A knee brace's outer calf cuff hangs from this arm, which houses the hinge bearing and ends the knee's travel at 5° past straight and 105° of bend. Measured from mid-knee, outward along the hinge axis, the 40 × 52 × 7 mm bearing lies at 67.5 to 74.5 mm, behind it a stop bar 12 mm wide, 42.5 mm long and 2 mm thick turns with the thigh at 65.5 to 67.5 mm, lying front to rear when straight, and the thigh arm's neck starts at 80 mm; a 0.5 mm snap ring, 53.5 mm across when free, holds the bearing. The cuff's rim is 113 mm below the axis, radius 62.5–68.5, with 2 mm dowel holes at 0 and ±24° and 1.8 mm pilots at ±57° on radius 65; it brings 67 N forward, two cables of 3 and 1.6 mm run down outside, the knee needs 57.5 mm of room, and we build 50 a year.

The stop must hold 67 N × 113 mm = 7.6 N m. I put it inside the bearing cup: two wedges, 2 mm high and rooted in floor and wall, meet the bar's edges flat at both ends of travel. Each takes about 250 N over some 9 × 1.6 mm, or 17 MPa.

The arm is PLA, printed lying so that layers follow the neck. Seat and wedges are then milled in one set-up, so both flanks bear. The cup is 56 mm across with a 2.6 mm floor, 0.4 mm clear of the bar. Its seat is 51.9 mm for a press fit, with a 53.2 mm groove for the snap ring.

The neck is 20 × 5 mm and sees 67 N × 80 mm at its top, 16 MPa before the blends raise it; their 12 mm radius eases the corner.

A clip with a 2.6 mm mouth takes the thin cable first. The 3 mm one snaps in after it and shuts it in.

CAD program (build123d, mm):

```python
"""Outer lower arm."""

import functools
from math import cos, radians, sin, sqrt
from typing import NamedTuple
from build123d import *

BASE = (Align.CENTER, Align.CENTER, Align.MIN)
INNER, OUTER = 1, -1  # the sides of the leg, as signs of x


class Cuff(NamedTuple):
    radius: float
    wall: float
    height: float
    front_window: tuple  # half width and half height of the oval
    rear_window: tuple
    slot_angle: float  # of the strap slots, from the hinge axis
    slot_inset: float  # from a rim to the middle of a slot
    barb: float  # height of the seam keys' barbs: the stiffer cuff has the lower ones

    @property
    def bore(self):
        return self.radius - self.wall

    @property
    def seam_y(self):
        return self.radius - self.wall / 2


class Arm(NamedTuple):
    way: int  # 1 runs up from the knee, -1 down
    length: float  # from the knee axis to the cuff
    radius: float  # outside of the yoke at the cuff
    lean: float  # of the yoke toward the leg, at the neck
    arch: tuple  # the yoke's edge from the neck to the tip, as (half width, distance from the cuff)
    head_d: float
    head_x: float  # the head's face toward the knee
    neck_w: float
    neck_t: float
    blend_r: float
    lug_angle: float  # of the screws, from the hinge axis
    lug_h: float
    dowel_angles: tuple
    clip: float  # from the knee axis to the cable clip

    @property
    def neck(self):
        """From the knee axis to where the head's blends end."""
        return sqrt((self.head_d / 2 + self.blend_r) ** 2 - (self.neck_w / 2 + self.blend_r) ** 2)

    @property
    def clip_x(self):
        """The yoke's outer face at the cable clip."""
        return self.radius - self.lean * (self.length - self.clip) / self.arch[0][1]


THIGH = Cuff(radius=90, wall=5, height=150, front_window=(61.5, 52.5), rear_window=(64, 53), slot_angle=39, slot_inset=16, barb=2)
CALF = Cuff(radius=68.5, wall=6, height=120, front_window=(47.5, 40), rear_window=(50, 40.5), slot_angle=40, slot_inset=15, barb=1.2)
SKIN_BEVEL, CUP_EDGE_SPAN = 0.5, 290  # on the edges that bear on the leg
BEARING_D = 52
BEARING_W = 7
ARM_T = 5
YOKE_SPAN = 144
ARCH_BEVEL = 0.6
CUP_X, CUP_T, HINGE_GAP = 62.5, 13.8, 5.2
UPPER = Arm(way=1, length=94, radius=THIGH.radius, lean=2, head_d=47, head_x=CUP_X + CUP_T + HINGE_GAP, neck_w=17, neck_t=6, blend_r=8,
            lug_angle=49, lug_h=8, dowel_angles=(-24, 24), clip=64,
            arch=((8.5, 60), (11.5, 49), (17.5, 39), (27.5, 29), (40, 20), (60, 10.5), (75, 4.5), (87, 1.2)))
LOWER = Arm(way=-1, length=113, radius=CALF.radius - 1, lean=0, head_d=56, head_x=CUP_X, neck_w=20, neck_t=5, blend_r=12,
            lug_angle=57, lug_h=6.2, dowel_angles=(-24, 0, 24), clip=84,
            arch=((10, 72), (13, 55), (17, 45), (22.5, 35), (30, 25), (39, 16), (48, 9.5), (56, 5.5), (66, 2)))
LUG_D, LUG_SPOT_D = 4.6, 6.5
RIB_W, RIB_H, RIB_INSET = 0.8, 0.4, 0.9  # three fine ribs across each neck
DOWEL_D, DOWEL_L, GLUE_GAP = 2, 16, 0.1  # ISO 2338
CLIP_W, CLIP_H, CLIP_L, CLIP_FLOOR, CLIP_ROOM, CLIP_GAP, CLIP_SLOPE = 10, 6.2, 10, 1.2, (6.2, 3.4), 2.6, 2.3
CABLE_LIFT = CLIP_FLOOR + CLIP_ROOM[1] / 2
SENSOR_CABLE_Y = 1.3
PRESS = 0.1  # interference of both bearing seats
CUP_FLOOR = 2.6
CUP_SHOULDER_D = 49.6
CUP_MOUTH_D = 52.2
CUP_BEVEL = 0.4
RETAINER_W = 12
RETAINER_T = 2
RUNNING_GAP = 0.4
BEARING_X = CUP_X + CUP_FLOOR + RUNNING_GAP + RETAINER_T
GROOVE_D, GROOVE_W = 53.2, 0.6  # for the snap ring
PAST_STRAIGHT, FLEXION = 5, 105  # the stops: the retainer is a bar, which swings between two low wedges in the cup
WEDGE_TIP_R, WEDGE_ROOT_R, WEDGE_TURN = 1.5, 2.5, 90 - (FLEXION - PAST_STRAIGHT) / 2  # turned from +y toward +z
TAPPING_CLEAR = 2.5


def polar(radius, angle):
    return radius * cos(radians(angle)), radius * sin(radians(angle))


def level(z, way):
    """A horizontal plane that faces up (1) or down (-1)."""
    return Plane(origin=(0, 0, z), x_dir=(1, 0, 0), z_dir=(0, 0, way))


def dowel_places(arm, side):
    return [(side * x, y) for x, y in (polar(arm.radius - ARM_T / 2, angle) for angle in arm.dowel_angles)]


def lug_places(arm, side):
    """A screw toward each seam; the inner lower arm has the rear one only."""
    angles = (arm.lug_angle,) if arm is LOWER and side == INNER else (-arm.lug_angle, arm.lug_angle)
    return [(side * x, y) for x, y in (polar(arm.radius - ARM_T / 2, angle) for angle in angles)]


def arm_body(arm):
    """Half a yoke, its neck (straight on this arm) and a flat head, on the inner side."""
    cuff_z, waist_z, neck_z = (arm.way * z for z in (arm.length, arm.length - arm.arch[0][1], arm.neck))
    waist_r, waist_w = arm.radius - arm.lean, 2 * arm.arch[0][0]
    with BuildPart() as body:
        # Yoke: a wall trimmed to the arch, cylindrical on this arm, which has no lean
        with BuildSketch(Plane.XZ.rotated((0, 0, -YOKE_SPAN / 2))):
            with BuildLine():
                Polyline((arm.radius - ARM_T, cuff_z), (arm.radius, cuff_z), (waist_r, waist_z), (waist_r - arm.neck_t, waist_z), close=True)
            make_face()
        revolve(axis=Axis.Z, revolution_arc=YOKE_SPAN)
        with BuildSketch(Plane.YZ):
            with BuildLine():
                arch = Spline(*[(y, cuff_z - arm.way * drop) for y, drop in arm.arch])
                Polyline(arch @ 1, (arm.arch[-1][0], cuff_z), (0, cuff_z))
                Line(arch @ 0, (0, waist_z))
                mirror(about=Plane.YZ)
            make_face()
        extrude(amount=arm.radius + 1, mode=Mode.INTERSECT)
        waist = body.faces().sort_by(Axis.Z)[0 if arm is UPPER else -1]
        skin_side = body.edges().filter_by(GeomType.BSPLINE).sort_by(SortBy.LENGTH)[-4:-2]
        chamfer(skin_side, ARCH_BEVEL)  # a nozzle can't lay the sharp edge

        # Neck: two shallow facets lead from the curved yoke to the flat head, without a step
        sections, crank = [waist], arm.head_x + ARM_T - waist_r
        for along, share in ((1 / 2, 1 / 3), (1, 1)):
            middle = (waist_r - arm.neck_t / 2 + crank * share, 0, waist_z + (neck_z - waist_z) * along)
            sections.append(Face.make_rect(arm.neck_t, waist_w + (arm.neck_w - waist_w) * along, Plane(origin=middle)))
        loft(sections, ruled=True)
        with Locations(*[section.center() for section in sections]):  # a fine rib across both broad faces at each joint of the facets
            Box(arm.neck_t + 2 * RIB_H, waist_w - 2 * RIB_INSET, RIB_W)

        # Head, blended into the neck
        touch = Vector(arm.neck_w / 2 + arm.blend_r, neck_z).normalized() * (arm.head_d / 2)
        with BuildSketch(Plane.YZ.offset(arm.head_x)):
            with BuildLine():
                RadiusArc(touch, (arm.neck_w / 2, neck_z), arm.way * arm.blend_r)
                mirror(about=Plane.YZ)
                Line((arm.neck_w / 2, neck_z), (-arm.neck_w / 2, neck_z))
                ThreePointArc(touch, (0, -arm.way * arm.head_d / 2), (-touch.X, touch.Y))
            make_face()
        extrude(amount=ARM_T)
    return body.part


def outer_arm(inner_arm, arm):
    """The mirror image of an inner arm, with a clip for the two knee cables. The thick one snaps in last and shuts the thin one in."""
    with BuildPart() as part:
        mirror(inner_arm, about=Plane.YZ)
        with BuildSketch(Plane(origin=(-arm.clip_x, 0, arm.way * arm.clip), x_dir=(0, 1, 0), z_dir=(0, 0, 1))) as clip:
            with Locations((0, -1)):
                Rectangle(CLIP_W, CLIP_H + 1, align=(Align.CENTER, Align.MIN))
            chamfer(clip.vertices().group_by(Axis.Y)[-1], 1)
            with BuildSketch(mode=Mode.PRIVATE) as room:  # sloped under the long lip, which is printed without support
                with Locations((0, CABLE_LIFT)):
                    Rectangle(*CLIP_ROOM)
                chamfer(room.vertices().group_by(Axis.Y)[-1].sort_by(Axis.X)[0], CLIP_SLOPE)
            add(room.sketch, mode=Mode.SUBTRACT)
            with Locations((SENSOR_CABLE_Y, CABLE_LIFT)):
                Rectangle(CLIP_GAP, CLIP_H, align=(Align.CENTER, Align.MIN), mode=Mode.SUBTRACT)
        extrude(amount=CLIP_L / 2, both=True)
    return part.part


def stop_room():
    """The room in the cup's floor that the retainer sweeps. It leaves two wedges on the x axis, which are rooted in the floor and in the wall."""
    half_angle, reach = 90 - (FLEXION + PAST_STRAIGHT) / 2, CUP_SHOULDER_D / 2
    with BuildSketch(mode=Mode.PRIVATE) as room:
        Circle(reach)
        with PolarLocations(RETAINER_W / 2 / sin(radians(half_angle)), 2):
            Polygon((0, 0), polar(reach, -half_angle), polar(reach, half_angle), align=None, mode=Mode.SUBTRACT)
        fillet(room.vertices().sort_by_distance((0, 0, 0))[2:], WEDGE_ROOT_R)
        fillet(room.vertices().sort_by_distance((0, 0, 0))[:2], WEDGE_TIP_R)
    return room.sketch


@functools.cache
def lower_arm():
    blank, floor, groove, mouth = arm_body(LOWER), BEARING_X - RUNNING_GAP, BEARING_X + BEARING_W, CUP_X + CUP_T
    seat_r, groove_r, mouth_r = (BEARING_D - PRESS) / 2, GROOVE_D / 2, CUP_MOUTH_D / 2
    with BuildPart() as arm:
        add(blank)
        with BuildSketch(Plane.YZ.offset(CUP_X)):
            Circle(LOWER.head_d / 2)
        extrude(amount=CUP_T)
        # The edge toward the knee is broken as far as the neck
        with BuildSketch(Plane.XY.rotated((90 - CUP_EDGE_SPAN / 2, 0, 0))):
            with Locations((CUP_X, LOWER.head_d / 2)):
                RegularPolygon(SKIN_BEVEL, 4)
        revolve(axis=Axis.X, revolution_arc=CUP_EDGE_SPAN, mode=Mode.SUBTRACT)
        # Seat for the 6808's outer ring, between a shoulder that touches that ring only and the snap ring's groove
        with BuildSketch():
            with BuildLine():
                Polyline((floor, 0), (floor, CUP_SHOULDER_D / 2), (BEARING_X, CUP_SHOULDER_D / 2), (BEARING_X, seat_r), (groove, seat_r),
                         (groove, groove_r), (groove + GROOVE_W, groove_r), (groove + GROOVE_W, mouth_r),
                         (mouth - CUP_BEVEL, mouth_r), (mouth, mouth_r + CUP_BEVEL), (mouth, 0), close=True)
            make_face()
        revolve(axis=Axis.X, mode=Mode.SUBTRACT)
        # Room for the retainer to swing from stop to stop
        with BuildSketch(Plane.YZ.offset(floor)):
            add(stop_room(), rotation=WEDGE_TURN)
        extrude(amount=-RETAINER_T, mode=Mode.SUBTRACT)
    return arm.part


blank = outer_arm(lower_arm(), LOWER)
arm = LOWER
side = OUTER

with BuildPart() as part:
    add(blank)
    with Locations(level(arm.way * arm.length, -arm.way)):
        with Locations(*[(x, -arm.way * y) for x, y in lug_places(arm, side)]):
            Cylinder(LUG_D / 2, arm.lug_h, align=BASE)
            Hole(TAPPING_CLEAR / 2, arm.lug_h + 1)
            with Locations((0, 0, arm.lug_h)):
                Cylinder(LUG_SPOT_D / 2, ARM_T, align=BASE, mode=Mode.SUBTRACT)
        with Locations(*dowel_places(arm, side)):
            Hole((DOWEL_D + GLUE_GAP) / 2, DOWEL_L / 2 + 1)

result = part.part
```
